Guests see and kick the front of this mobile bar, and the piece wanted is its outer skin. Coordinates: x across, y to the rear from the counter's centre, z above the ground.
- The worktop above, 1720 × 1100 mm with 230 mm front corners, overhangs the skin by 20 mm. Its underside is at z 842.
- Frame: rails behind the flat front at z 112 to 150 and 804 to 842; posts 38.1 mm square at x ±819, y −301, each shared half and half with an end panel.
- Two doors, each 461.5 × 524 mm, side by side, centred at x 0, z 472, with 3 mm gaps all round.
- Hide the caster mounts at z 102, but clear the ground by at least 80 mm.
- No sharp edges within reach.
- 60 a year.

I make it in one piece, because a seam on the round corners would be in full view. The blank is about 1955 × 749 mm of 1.52 mm DC01, laser-cut with the doorway and then rolled at both corners to 210 mm outside radius, the worktop's 230 less the overhang.

The ends run 18.5 mm past the curve and stop at y −301.5, on the middle of the shared posts. That leaves each end panel its half and a 1 mm joint. The lower edge is at z 92, which hides the caster mounts, and the upper one is 1 mm below the worktop, so the frame carries the top and not the skin.

The doorway is 932 × 530 mm: two doors and three gaps across, one door and two gaps up. All cut edges are broken by 0.25 mm. The skin is welded to the frame from inside and coated with it.

The part in build123d (millimetres):

```python
"""Front skin. Rolled round both corners, with the doorway cut out."""

from build123d import *

EDGE_BREAK = 0.25  # on sheets that a hand meets, and that are too large to tumble
TOP_W = 1720
TOP_D = 1100
TOP_R = 230
TOP_Z = 860
TOP_T = 18
OVERHANG = 20
SKIN_T = 1.52
SKIN_FOOT = 92
SKIN_X, SKIN_Y, SKIN_R = TOP_W / 2 - OVERHANG, TOP_D / 2 - OVERHANG, TOP_R - OVERHANG
TUBE = 38.1
FRAME_TOP = TOP_Z - TOP_T
STUB_Y = SKIN_R - SKIN_Y + TUBE / 2  # the middle of the shared posts, where the front skin meets the end panels
DOOR_W = 461.5
DOOR_H = 524
DOOR_Z = 472
DOOR_GAP = 3


def top(z):
    return Plane.XY.offset(z)


def outline(points):
    """A flat face; a third number at a corner is its radius."""
    with BuildSketch(mode=Mode.PRIVATE) as sketch:
        Polygon(*[p[:2] for p in points], align=None)
        for x, y, radius in (p for p in points if len(p) == 3):
            fillet(sketch.vertices().sort_by_distance((x, y, 0))[0], radius)
    return sketch.sketch


def pad(shape, plane, height, mode=Mode.ADD, both=False):
    """Extrudes an outline, or a sketch, from a plane."""
    flat = outline(shape) if isinstance(shape, (list, tuple)) else shape
    extrude(flat.moved(plane.location), amount=height, dir=plane.z_dir, both=both, mode=mode)


def oblong(x0, y0, x1, y1, radius=0.0):
    return [(*p, radius) if radius else p for p in ((x0, y0), (x1, y0), (x1, y1), (x0, y1))]


def block(x0, x1, y0, y1, z0, z1, radius=0.0, mode=Mode.ADD):
    pad(oblong(x0, y0, x1, y1, radius), top(z0), z1 - z0, mode)


def strip(path, thickness):
    """The section of a bent sheet. The path is its inside, and turns left round each (x, y, radius)."""
    runs = [Vector(b[0] - a[0], b[1] - a[1]).normalized() for a, b in zip(path, path[1:])]
    outside = []
    for corner, a, b in zip(path, runs[:1] + runs, runs + runs[-1:]):
        mitre = thickness / (1 + a.dot(b))
        outside.append((corner[0] + (a.Y + b.Y) * mitre, corner[1] - (a.X + b.X) * mitre, *(radius + thickness for radius in corner[2:])))
    return outside + path[::-1]


def break_edges(sheet, thickness, size):
    """Chamfers both sides of every cut through a sheet; a size of 0 leaves it as it comes off the laser."""
    def across(edge):
        return abs(edge.length - thickness) < 1e-3
    if size:
        chamfer([edge for face in sheet.faces() if any(map(across, face.edges())) for edge in face.edges() if not across(edge)], size)


edge_break = EDGE_BREAK

x, y, radius, half = SKIN_X - SKIN_T, SKIN_Y - SKIN_T, SKIN_R - SKIN_T, DOOR_W + 1.5 * DOOR_GAP
with BuildPart() as skin:
    pad(strip([(-x, STUB_Y - 0.5), (-x, -y, radius), (x, -y, radius), (x, STUB_Y - 0.5)], SKIN_T), top(SKIN_FOOT), FRAME_TOP - 1 - SKIN_FOOT)
    block(-half, half, -SKIN_Y, -y, DOOR_Z - DOOR_H / 2 - DOOR_GAP, DOOR_Z + DOOR_H / 2 + DOOR_GAP, mode=Mode.SUBTRACT)
    break_edges(skin, SKIN_T, edge_break)

result = skin.part
```
